Two powered toy blocks stand side by side on an 8 mm grid and pass motor current, up to 0.47 A, where their corners touch. Each block needs a sprung contact there.

Origin: the block's centre, at its underside. The side faces lie at 15.9 mm and meet in a 3.9 mm corner radius. The next block's face is 0.2 mm away and has the same contact. The shell is open at the corner from 2.85 to 5.75 mm up, wherever x and y are both over 9.2 mm. A magnet's cup, 6.1 mm across, stands inside at (12.3, 12.3), up to 4.85 mm. The circuit board lies from 7.6 to 8.6 mm up, with two 1.0 mm holes for this part at (12.3, 7.56) and (7.56, 12.3), and 0.8 mm of room above it.

It must touch a block on either side and survive knocks and fingers. 40,000 a year.

One strip can serve both side faces if it wraps round the corner. I bend phosphor bronze, 0.2 mm thick and 2.6 mm high, into a U about the magnet's cup, clear of it by 0.2 mm at the sides and 0.3 mm at the nose.

A short flat on each flank stands 0.2 mm out of its side face. Two blocks on the grid therefore press each other's contacts back by 0.1 mm. Midway between the flats the nose stands less than 0.1 mm out of the shell's corner, so the shell takes a knock.

The legs end in two tabs, 0.8 mm wide, which rise through the board and stand 0.5 mm above it for soldering. They are the only fixing, and the strip springs on them.

Blanking and bending from strip suits this shape and number, and nickel plating keeps the faces conducting. The weak spot is a finger that presses a flank flush: by estimate the strip then comes close to its elastic limit. That is to be tested.

The model, in OpenSCAD:

```openscad
/*
Corner contact. A strip bent round the magnet's cup and clear of it, its nose toward +y.

Its flanks stand out past the shell and spring on its two solder tabs; the stiff nose follows the shell's corner, which takes a knock.

The origin is the centre of the nose's arc, at the strip's lower edge. In the block it lies at (11.7, 11.7, 2.95), with the part turned 45 degrees clockwise as seen from above.
*/

$fn = 96;
eps = 0.01;

BASE_H = 2.85;
BOARD_Z = 7.6;
BOARD_T = 1.0;
BOARD_TOP = BOARD_Z + BOARD_T;
CONTACT_R = 4.2;
CONTACT_T = 0.2;
CONTACT_H = 2.6;
CONTACT_LEG = 2.9;
// from leg to leg; radius and angle of the bend into each
CONTACT_SPAN = 6.7;
CONTACT_KNEE_R = 0.4;
CONTACT_KNEE = 45;
CONTACT_TAB = 0.8;
CONTACT_TAIL = 0.5;
CONTACT_Z = BASE_H + 0.1;
CONTACT_TAB_TOP = BOARD_TOP + CONTACT_TAIL - CONTACT_Z;
CONTACT_FLAT = ((CONTACT_SPAN - CONTACT_T) / 2 - CONTACT_KNEE_R) / sin(CONTACT_KNEE)
    - (CONTACT_R - CONTACT_KNEE_R) / tan(CONTACT_KNEE);

// Centre of the bend into each leg.
KNEE_X = (CONTACT_SPAN - CONTACT_T) / 2 - CONTACT_KNEE_R;
KNEE_Y = (CONTACT_R - CONTACT_KNEE_R) * sin(CONTACT_KNEE) - CONTACT_FLAT * cos(CONTACT_KNEE);

function arc(centre, r, from, to) =
    let (steps = ceil($fn * (to - from) / 360))
    [for (i = [0:steps])
        let (a = from + (to - from) * i / steps)
        centre + r * [cos(a), sin(a)]];

function reversed(points) = [for (i = [len(points) - 1:-1:0]) points[i]];

// The strip's line from leg to leg, at this depth into it from its inner face.
function contact_outline(depth) =
    let (knee_r = CONTACT_KNEE_R + depth)
    concat(
        [[KNEE_X + knee_r, -CONTACT_LEG]],
        arc([KNEE_X, KNEE_Y], knee_r, 0, CONTACT_KNEE),
        arc([0, 0], CONTACT_R + depth, CONTACT_KNEE, 180 - CONTACT_KNEE),
        arc([-KNEE_X, KNEE_Y], knee_r, 180 - CONTACT_KNEE, 180),
        [[-KNEE_X - knee_r, -CONTACT_LEG]]
    );

module strip() {
    polygon(concat(contact_outline(CONTACT_T), reversed(contact_outline(0))));
}

// The ends of the legs, which rise as solder tabs.
module tabs() {
    intersection() {
        strip();
        translate([-CONTACT_SPAN, -CONTACT_LEG - eps])
            square([2 * CONTACT_SPAN, CONTACT_TAB + eps]);
    }
}

union() {
    linear_extrude(CONTACT_H) strip();
    linear_extrude(CONTACT_TAB_TOP) tabs();
}
```
